Under the nose of a robot's outer arm we need a closing plate. Datum: the tool shaft's axis on the arm's flat underside, x forward.

It covers a 32 mm opening centred at x = −66. Around the axis, a fixed bearing ring of 48 mm diameter stands 2 mm out of the arm, and the plate must clear it. The arm has M3 threads through its 5 mm floor at (−50, ±19), and deeper ones at (0, ±33.5). The latter belong to a cup that seats on this plate's lower face around the shaft, so that face must be flat, with nothing standing proud.

The arm's underside ends 50 mm ahead of the axis. There is no working load, only knocks and dust indoors. Quantity: 800 a year.

A flat plate does this job. It is laser-cut from 5 mm 5052, drilled and countersunk in a jig, then painted.

The thickness comes from the bearing ring: it stands 2 mm out of the arm, so a 5 mm plate buries it with 3 mm to spare, and the cup seats on an unbroken plane. A 50 mm hole leaves 1 mm of air round the ring.

The outline is a string round two circles, 28 mm radius near the opening and 40 mm near the shaft. It overlaps the opening by at least 12 mm and ends 38 mm ahead of the axis, inside the arm's edge.

Two countersunk M3 screws hold the plate and lie flush. The cup's two screws pass through plain 3.4 mm holes into the arm, so they clamp the plate as well.

The model, in CadQuery:

```python
"""Hatch. The origin lies on the arm's underside, 300 mm behind the tool shaft's axis: x = 300 here is the brief's x = 0."""

import math
import cadquery as cq

OUTER_LINK = 300
CLEAR = {3: 3.4, 4: 4.5, 5: 5.5, 6: 6.6, 8: 9}


def both_sides(*points):
    return [(x, side * y) for x, y in points for side in (-1, 1)]


def tangents(outline):
    """The straight runs of an outline, from each circle to the next."""
    runs = []
    for (x0, y0, r0), (x1, y1, r1) in zip(outline, outline[1:] + outline[:1]):
        a = math.atan2(y1 - y0, x1 - x0) - math.acos((r0 - r1) / math.hypot(x1 - x0, y1 - y0))
        runs.append(((x0 + r0 * math.cos(a), y0 + r0 * math.sin(a)), (x1 + r1 * math.cos(a), y1 + r1 * math.sin(a))))
    return runs


HATCH_OUTLINE, HATCH_T, HATCH_HOLE = [(234, 0, 28), (298, 0, 40)], 5, 50
HATCH_SCREWS, NUT_COVER_SCREWS = both_sides((250, 19)), both_sides((0, 33.5))
HATCH_EAR_HOLES = [(OUTER_LINK + x, y) for x, y in NUT_COVER_SCREWS]

(rear_x, _, rear_r), (front_x, _, front_r) = HATCH_OUTLINE
(right_start, right_end), (left_start, left_end) = tangents(HATCH_OUTLINE)

hatch = (
    cq.Workplane("XY", origin=(0, 0, -HATCH_T))
    .moveTo(*right_start)
    .lineTo(*right_end)
    .threePointArc((front_x + front_r, 0), left_start)
    .lineTo(*left_end)
    .threePointArc((rear_x - rear_r, 0), right_start)
    .close()
    .extrude(HATCH_T)
    .faces("<Z")
    .workplane(origin=(0, 0, -HATCH_T))
    .pushPoints([(OUTER_LINK, 0)])
    .hole(HATCH_HOLE)
    .pushPoints(HATCH_SCREWS)
    .cskHole(CLEAR[3], 6.8, 90)
    .pushPoints(HATCH_EAR_HOLES)
    .hole(CLEAR[3])
)

result = hatch
```
